- Shuts an opening through which a fitter reaches an air fitting and a cable plug inside a square tube.
- Opening: 60 x 110 mm, corners 12 mm radius, in a flat wall. The tube is 120 mm wide with outside corners of 12 mm radius.
- Wall: four M5 threads, 76 mm apart across the opening and 90 mm along it.
- Keeps out chips and fingers. It needn't be watertight, and carries no load.
- The tube slides past grease hoses, so nothing may stand more than 15 mm off the wall.
- Opened at service, with ordinary hand tools. 100 a year.

A flat sheet is enough here. It measures 90 x 130 mm and laps the opening by 15 mm at the sides and 10 mm at the ends. The tube's flat is 96 mm wide between its rounded corners, so the sheet lies on it fully.

I use 2 mm steel, stiff enough to stay flat between screws 90 mm apart. Four 5.5 mm holes match the threads. With low button heads the whole thing stands under 5 mm off the wall, well clear of the hoses. Corners are rounded to 8 mm for the fitter's hands.

There is no gasket, since only chips and fingers must stay out. DC01 sheet is laser cut in one pass and painted.

The model, in FreeCAD:

```python
"""Hand hole cover."""

import FreeCAD as App
import Part
from FreeCAD import Vector

CLEAR = {4: 4.5, 5: 5.5, 6: 6.6, 8: 9, 10: 11}


def grid(dx, dy, x=0, y=0):
    return [(x + i * dx / 2, y + j * dy / 2) for i in (-1, 1) for j in (-1, 1)]


WINDOW_R = 8
HAND_COVER, HAND_COVER_T, HAND_COVER_SCREWS = (90, 130), 2, grid(76, 90)

width, height = HAND_COVER
cover = Part.makeBox(width, height, HAND_COVER_T, Vector(-width / 2, -height / 2, 0))
corners = [
    e
    for e in cover.Edges
    if abs(e.Vertexes[0].Z - e.Vertexes[1].Z) > HAND_COVER_T / 2
]
cover = cover.makeFillet(WINDOW_R, corners)
for x, y in HAND_COVER_SCREWS:
    cover = cover.cut(Part.makeCylinder(CLEAR[5] / 2, HAND_COVER_T + 2, Vector(x, y, -1)))

result = cover
Part.show(result)
```
